Please design the gear that turns a track's drive axle. z counts from the axle's shoulder toward its free end.

The axle is 18 mm in diameter and ends at z = 16. It has a 6 x 6 parallel key from z = 2 to 14, and an M6 thread in its end for a screw with a 24 mm washer. The mating pinion has 34 teeth, module 1.5, 20 degrees, and lies at z = 7.5 to 16.5, with its centre 55.5 mm from the axle. We need a 34:40 reduction.

Up to z = 6 the gear sits inside a bearing housing, where a circlip leaves 37 mm diameter free. From there to a bracket plate at z = 17.5, 66 mm is free. A window in the plate, 28 mm wide and 56 mm high and centred on the axle, lets the washer and the screw's head through. Peak torque on the axle is 14 Nm, in both directions and with shocks from the track. The space is dry and greased. Mass matters. Quantity: 40 a year.

Forty teeth of module 1.5 give a 60 mm pitch circle, which suits the centre distance, and 63 mm over the tips, inside the free 66. At 14 Nm the teeth carry 14 / 0.030 = 467 N. On a 9 mm face that is roughly 90 MPa at the root, modest for 42CrMo4 bought at 30 HRC, so no hardening follows the hobbing.

The toothed disc lies level with the pinion. A 30 mm hub, 7.5 mm long, reaches from it through the circlip to the axle's shoulder. The gear is 16.5 mm long in all, 0.5 more than the axle's end, so the washer clamps the gear and not the axle.

The keyway is broached right through. Ten 10 mm holes between hub and rim take out about 55 g and leave 2.6 mm under the tooth roots. The finished gear is blackened.

CAD program (CadQuery, mm):

```python
"""Drive gear. z = 0 is the face under the washer, and z runs toward the axle's shoulder at 16.5: the brief's z is 16.5 less this one."""

import math
import cadquery as cq

LEAD = 0.5
MODULE = 1.5
TRACK_GEAR_W = 9
GEAR_X = 49
BACKLASH = 0.1
TRACK_TEETH = (34, 40)
AXLE_END_D = 18
GEAR_SEAT_X = 65.5
GEAR_HUB_D = 30
KEYWAYS = {12: (4, 2.5, 1.8), 16: (5, 3, 2.3), 18: (6, 3.5, 2.8)}  # DIN 6885 by shaft: width, depth in the shaft, depth in the hub


def polar(radius, angle):
    return radius * math.cos(math.radians(angle)), radius * math.sin(math.radians(angle))


def hub_keyway(shaft, start, end):
    width, _, depth = KEYWAYS[shaft]
    reach = shaft / 2 + depth
    return cq.Workplane("XY", origin=(0, 0, start)).box(reach, width, end - start, centered=(False, True, False))


def spur_teeth(module, teeth, width):
    """A 20 degree involute gear with a tooth on +x."""
    pressure, pitch_r = math.radians(20), module * teeth / 2
    base_r, root_r, tip_r = pitch_r * math.cos(pressure), pitch_r - 1.25 * module, pitch_r + module
    involute = lambda angle: math.tan(angle) - angle
    half = lambda r: math.degrees((math.pi * module / 2 - BACKLASH) / (2 * pitch_r) + involute(pressure) - involute(math.acos(min(base_r / r, 1))))
    low = max(base_r, root_r)
    middle = (low + tip_r) / 2
    step = 360 / teeth
    outline = cq.Workplane("XY").moveTo(*polar(root_r, -half(low)))
    for k in range(teeth):
        at = step * k
        if root_r < low:
            outline = outline.lineTo(*polar(low, at - half(low)))
        outline = (
            outline
            .threePointArc(polar(middle, at - half(middle)), polar(tip_r, at - half(tip_r)))
            .threePointArc(polar(tip_r, at), polar(tip_r, at + half(tip_r)))
            .threePointArc(polar(middle, at + half(middle)), polar(low, at + half(low)))
        )
        if root_r < low:
            outline = outline.lineTo(*polar(root_r, at + half(low)))
        outline = outline.threePointArc(polar(root_r, at + step / 2), polar(root_r, at + step - half(low)))
    return outline.close().extrude(width)


def make_drive_gear():
    length = GEAR_SEAT_X - GEAR_X
    hub = (
        cq.Workplane("XY", origin=(0, 0, TRACK_GEAR_W))
        .circle(GEAR_HUB_D / 2)
        .extrude(length - TRACK_GEAR_W)
        .faces(">Z")
        .edges()
        .chamfer(LEAD)
    )
    bore = cq.Workplane("XY").circle(AXLE_END_D / 2).extrude(length)
    holes = cq.Workplane("XY").polarArray(41 / 2, 0, 360, 10).circle(10 / 2).extrude(TRACK_GEAR_W)
    return (
        spur_teeth(MODULE, TRACK_TEETH[1], TRACK_GEAR_W)
        .union(hub)
        .cut(bore)
        .faces(">Z")
        .edges(cq.selectors.RadiusNthSelector(0))
        .chamfer(0.3)
        .cut(hub_keyway(AXLE_END_D, 0, length))
        .cut(holes)
    )


result = make_drive_gear()
```
